Bulkhead behind the rotor of an uncrewed aircraft; it ties together the rotor's pylon, a gas tank and the rear legs.
Axes x to port, y aft, z up; front face at y 252.
- Pylon plate, ahead: M6 at x ±42, z 157 and 193; up to 420 N upward.
- Tank, 250 mm across, passes through at z 14. Its ring, ahead, has M5 feet at x ±104, z 112 and -84; 160 N in a hard landing.
- Leg beam, behind, 12 thick: M5 at x ±24 and ±56, z -121.4; 1.0 kN upward, off the plate's own plane.
- Cables pass at x -92, z 155.
- Skin 1.5 thick; outside, y: half width/top/bottom: 123: 192/233/-172; 383: 133/218/-106; superellipse, exponent 2.6, widest at 42 % of height.
- Seam tapes, 38 x 0.6, run inside at keel and at both deck edges, x ±86 here. Water must drain along the keel, leaked gas along the crest.
- 50 a year.

Three loads meet here, and the legs' load acts behind the plate, so it bends the narrow web under the tank out of plane. That calls for a sheet that is stiff both ways and indifferent to damp: 4 mm phenolic laminate, routed flat.

The tank's hole is 256 mm, 3 mm clear all round, so the ring carries the tank and the plate's edge never rubs it. Bolt holes are 6.6 mm for the pylon and 5.5 mm for ring feet and leg beam. Of two 36 mm holes at x ±92, the one at -92 passes the cables and the other saves a little weight.

The outline follows the skin's inside at the narrower face, with 0.05 mm for adhesive. Scallops clear the tapes at keel and deck edges. The keel's is 3.5 mm deep and also drains water, and a notch 16 mm wide at the crest lets gas pass aft.

The model, in build123d:

```python
"""Rear frame. Carries the pylon and the tank, over the rear leg bow.

Drawn lying flat: x to port, y up (the brief's z), z forward from the rear face, which stands at the brief's y 256.
"""

import functools
import math
from bisect import bisect
from build123d import *

POD_ROWS = [  # station, half width, top, bottom
    (-757, 0, -82, -82), (-717, 113, -33, -98), (-647, 181, 20, -126), (-517, 239, 103, -171), (-337, 258, 179, -206), (-117, 239, 223, -207),
    (123, 192, 233, -172), (383, 133, 218, -106), (643, 82, 187, -29), (883, 43, 149, 42), (1093, 13, 117, 94)]
NOSE, TAIL = POD_ROWS[0][0], POD_ROWS[-1][0]
FULLNESS, WAIST = 2.6, 0.42  # the section's exponent, and the height of its widest line
VEE = 0.026  # the slope at keel and crest is the shells' draft
SKIN = 1.5
BOND = 0.1
TAPE = (38, 0.6)
DECK_TAPE = (-270, 590)
DECK_EDGE = [(18, 625, 8), (196, -347)]
BULKHEAD = 4
BEAM_HEIGHT = 175
END_BOLTS = [(x, z) for x in (-42, 42) for z in (-18, 18)]
BOW_LADDER, BOW_STRIP = 8, 1.2  # each bow is a ladder, bonded between two strips
BOW_THICK = BOW_LADDER + 2 * (BOW_STRIP + BOND)
BOWS = {  # station, underside of the crown and of the foot, half of the flat crown, (radius, angle) of each arc
    "front": (-495, -215, -480, 50, [(600, 43)]),
    "rear": (262, -185, -586, 50, [(90, 29), (1250, 17)])}
GEAR_BEAM, GEAR_SPACER, BEAM_SCREWS = (124, 12, 16), (6.4, 12, 45), (24, 56)  # each bow is bolted through the skin to a beam on a bulkhead
REAR_FRAME = BOWS["rear"][0] - GEAR_BEAM[1] / 2 - BULKHEAD
TANK_D = 250
TANK_Z = 14
BAND_FEET = [(x, TANK_Z + z) for x, z in ((-104, 98), (104, 98), (-104, -98), (104, -98))]
SUB = Mode.SUBTRACT


def sin(a):
    return math.sin(math.radians(a))


def cos(a):
    return math.cos(math.radians(a))


def outline(*corners):
    """A face through corners (x, y), or (x, y, radius) where one is rounded."""
    points, path = [Vector(c[0], c[1]) for c in corners], []
    for k, corner in enumerate(corners):
        p = points[k]
        a, b = (points[k - 1] - p).normalized(), (points[(k + 1) % len(points)] - p).normalized()
        if len(corner) > 2 and corner[2]:
            half = math.acos(a.dot(b)) / 2
            run = corner[2] / math.tan(half)
            path.append((p + a * run, p + (a + b).normalized() * corner[2] * (1 / math.sin(half) - 1), p + b * run))
        else:
            path.append((p,))
    edges = []
    for here, after in zip(path, path[1:] + path[:1]):
        edges += [Edge.make_three_point_arc(*here)] if len(here) > 1 else []
        edges += [Edge.make_line(here[-1], after[0])] if (here[-1] - after[0]).length > 1e-5 else []
    return Face(Wire(edges))


def rect(w, h, r=0, x=0, y=0):
    return outline(*[(x + i * w / 2, y + j * h / 2, r) for i, j in ((-1, -1), (1, -1), (1, 1), (-1, 1))])


def disc(d, x=0, y=0):
    return Face(Wire.make_circle(d / 2, Plane((x, y, 0))))


def prism(face, low, high, plane=Plane.XY):
    return Solid.extrude(plane.offset(low) * face, plane.z_dir * (high - low))


def pad(face, low, high, plane=Plane.XY, mode=Mode.ADD):
    extrude(plane.offset(low) * face, amount=high - low, dir=plane.z_dir, mode=mode)


def holes(places, d, low, high, plane=Plane.XY, mode=SUB):
    add([prism(disc(d, x, y), low, high, plane) for x, y in places], mode=mode)


def spline(xs, ys):
    """The natural cubic spline through the values, as a function."""
    steps, bends = [b - a for a, b in zip(xs, xs[1:])], [0.0] * len(xs)
    for _ in range(40):
        for i in range(1, len(steps)):
            kink = (ys[i + 1] - ys[i]) / steps[i] - (ys[i] - ys[i - 1]) / steps[i - 1]
            bends[i] = (6 * kink - steps[i - 1] * bends[i - 1] - steps[i] * bends[i + 1]) / (2 * (steps[i - 1] + steps[i]))

    def value(x):
        i = min(max(bisect(xs, x) - 1, 0), len(steps) - 1)
        a, b = (xs[i + 1] - x) / steps[i], (x - xs[i]) / steps[i]
        return a * ys[i] + b * ys[i + 1] + ((a ** 3 - a) * bends[i] + (b ** 3 - b) * bends[i + 1]) * steps[i] ** 2 / 6
    return value


POD_LINES = [spline([math.sqrt(r[0] - NOSE) for r in POD_ROWS], [r[k] for r in POD_ROWS]) for k in (1, 2, 3)]


def skin_point(u, angle):
    half, top, bottom = (f(u) for f in POD_LINES)
    c, s = cos(angle), sin(angle)
    r = (abs(c) ** FULLNESS + abs(s) ** FULLNESS) ** (-1 / FULLNESS)
    vee = math.copysign(VEE * half * abs(r * c) * (1 - abs(r * c)) ** 2, -s)
    return Vector(half * r * c, NOSE + u * u, bottom + (top - bottom) * (WAIST + (1 - WAIST if s > 0 else WAIST) * r * s) + vee)


def skin_points(y, inset):
    """The port half of the section at y, this far under the skin, from keel to crest."""
    points = []
    for k in range(17):
        angle, u = -90 + 11.25 * k, math.sqrt(max(y - NOSE, 0.1))
        for _ in range(8 if inset else 1):
            p = skin_point(u, angle)
            normal = (skin_point(u + 0.01, angle) - p).cross(skin_point(u, angle + 0.05) - skin_point(u, angle - 0.05)).normalized()
            u = math.sqrt(max(y + inset * normal.Y - NOSE, 0.01))
        points.append(Vector((p - normal * inset).X * (0 < k < 16), y, (p - normal * inset).Z))
    return points


def skin_curve(points):
    ends = [Vector(1, 0, VEE) * points[1].X, Vector(-1, 0, VEE) * points[-2].X]
    port = Edge.make_spline(points, ends, parameters=list(range(len(points))), scale=False)
    return Wire([port, port.mirror(Plane.YZ)])


def hull_stations(inset):
    reach = math.sqrt(TAIL - NOSE - inset)
    stations = [NOSE + inset + (0.55 + (reach - 0.55) * k / 26) ** 2 for k in range(27)]
    return stations if inset < 2 else stations[3:-1]


@functools.cache
def hull(inset=0):
    return Solid.make_loft([skin_curve(skin_points(y, inset)) for y in hull_stations(inset)])


@functools.cache
def spot(start, way, across=(0, 1, 0)):
    """The plane that touches the skin where a ray from inside leaves it; its x runs along across."""
    point, normal = max(hull().find_intersection_points(Axis(start, way)), key=lambda hit: (hit[0] - Vector(start)).dot(Vector(way)))
    normal = Vector(normal.X * (abs(point.X) > 1), normal.Y, normal.Z).normalized() * (1 if normal.dot(Vector(way)) > 0 else -1)
    return Plane(point, x_dir=Vector(across) - normal * normal.dot(Vector(across)), z_dir=normal)


def deck_edge(y):
    (x0, y0, _), (x1, y1) = DECK_EDGE
    return x0 + (x1 - x0) * (y - y0) / (y1 - y0)


def frame_edge(y):
    """The outline of a bulkhead, lying flat: the narrower of its two faces."""
    pairs = zip(skin_points(y, SKIN + BOND / 2), skin_points(y + BULKHEAD, SKIN + BOND / 2))
    middle = skin_point(math.sqrt(y - NOSE), 0).Z
    points = [Vector(min(a.X, b.X, key=abs), 0, min(a.Z, b.Z, key=lambda z: abs(z - middle))) for a, b in pairs]
    return Face(Rot(-90, 0, 0) * skin_curve(points))


def frame_blank(y):
    """A bulkhead with a scallop over each seam's tape; water runs through the keel's and leaked gas through the crest's."""
    edge = frame_edge(y)
    bounds, scallops = edge.bounding_box(), []
    for side in (1, -1) if DECK_TAPE[0] < y < DECK_TAPE[1] else ():
        at = spot((side * deck_edge(y), y, 100), (0, 0, 1)).offset(-SKIN)
        scallops.append(Pos(at.origin.X, at.origin.Z) * Rot(0, 0, -math.degrees(math.atan2(at.z_dir.X, at.z_dir.Z))) * rect(TAPE[0] + 20, 8, 3.5))
    pad(edge, 0, BULKHEAD)
    add([prism(face, 0, BULKHEAD) for face in scallops + [rect(2.4 * TAPE[0], 7, 3.2, 0, bounds.min.Y), rect(16, 14, 6, 0, bounds.max.Y)]], mode=SUB)


def beam_screws(which):
    return both_sides([(x, BOWS[which][1] + BOW_THICK + GEAR_SPACER[2] + GEAR_BEAM[2] / 2) for x in BEAM_SCREWS])


def both_sides(places):
    return [(side * x, y) for x, y in places for side in (1, -1)]


def frame_bolts():
    return [(x, BEAM_HEIGHT + z) for x, z in END_BOLTS]


with BuildPart() as part:
    frame_blank(REAR_FRAME)
    holes([(0, TANK_Z)], TANK_D + 6, 0, BULKHEAD)
    holes(both_sides([(92, 155)]), 36, 0, BULKHEAD)
    holes(frame_bolts(), 6.6, 0, BULKHEAD)
    holes(BAND_FEET + beam_screws("rear"), 5.5, 0, BULKHEAD)

result = part.part
```
